In the feed unit of a pipe cutter, a hardened rod of 13.94 mm slides 100 mm out of this part, which guides it and keeps it from turning. The rod is 138 mm long behind its head, and the head lands on the part's front face when drawn in. At the rear, the 16 mm hub of a universal joint enters 10 mm deep and is held by a 3 mm cross pin, 4.5 mm from the end. Two 5 × 5 × 25 mm keys run in the rod's keyways, whose floors lie 4 mm from the axis and whose ends stop the rod against the keys at full stroke. A three-armed plate with a 20.1 mm hole is brazed on 15 mm from the rear, and a spring of 21 mm bore surrounds the part in front of it. Torque reaches 7.1 N m and pull 940 N. Greased, 150 a year.

Hardened steel wants a softer partner that runs on little grease, so this is a phosphor bronze tube, reamed to 14 mm. Outside it measures 20 mm, which clears the spring by 0.5 mm all round.

At 149 mm it takes in the whole rod, and at full stroke 38 mm of rod, nearly three diameters, still sit in the bore. The two key slots are milled through the wall, centred 16 mm from the front, where the rod always is. At 7.1 N m the rod bears on each key 5.3 mm from the axis, so each key presses with 670 N on about 20 × 2.6 mm of slot, 13 MPa; the keys are brazed in, and the braze keeps them from tipping with about 6 MPa of shear. At the end of the stroke the pull puts 470 N on the front end of each slot, about 5 × 2.1 mm, 45 MPa.

The rear is counterbored to 16.05 mm, 3 mm deeper than the hub goes. A 2.5 mm hole vents that space, so that the rod doesn't pump. Around the joint's pin the wall is 2 mm, and 940 N bear there with 79 MPa. The pin also carries the 7.1 N m, 394 N a side; together they make 104 MPa, which the bronze bears even where brazing has softened it.

CAD program (CadQuery, mm):

```python
"""Link barrel."""

import cadquery as cq

CARDAN_D = 16
CARDAN_HUB = 11
CROSS_PIN_D = 3
BARREL_D = 20
BARREL_L = 149
BARREL_SEAT = 10
ROD_D = 14
KEY_W, KEY_L, KEY_BACK = 5, 25, 16  # parallel keys DIN 6885

CROSS_PIN_Z = CARDAN_HUB / 2
KEY_SLOT_W = KEY_W + 0.06
BARREL_SOCKET_D = CARDAN_D + 0.05
BARREL_SOCKET_L = BARREL_SEAT + 3
BARREL_HOLES = [(BARREL_SEAT - CROSS_PIN_Z, CROSS_PIN_D), (BARREL_SEAT + 1.5, 2.5)]  # pin and vent

# Half section as (radius, z), with the chamfers of the socket mouth and the rod bore
half_section = [
    (BARREL_D / 2, 0),
    (BARREL_D / 2, BARREL_L),
    (ROD_D / 2, BARREL_L),
    (ROD_D / 2, BARREL_SOCKET_L + 0.5),
    (ROD_D / 2 + 0.5, BARREL_SOCKET_L),
    (BARREL_SOCKET_D / 2, BARREL_SOCKET_L),
    (BARREL_SOCKET_D / 2, 0.4),
    (BARREL_SOCKET_D / 2 + 0.4, 0),
]
barrel = cq.Workplane("XZ").polyline(half_section).close().revolve(360, (0, 0, 0), (0, 1, 0))

# Key slots through both walls
key_slots = (
    cq.Workplane("XZ", origin=(0, 0, BARREL_L - KEY_BACK))
    .slot2D(KEY_L - KEY_W + KEY_SLOT_W, KEY_SLOT_W, 90)
    .extrude(BARREL_D, both=True)
)
barrel = barrel.cut(key_slots)

# Cross holes through both walls
for z, d in BARREL_HOLES:
    barrel = barrel.cut(cq.Workplane("YZ", origin=(0, 0, z)).circle(d / 2).extrude(BARREL_D, both=True))

result = barrel
```
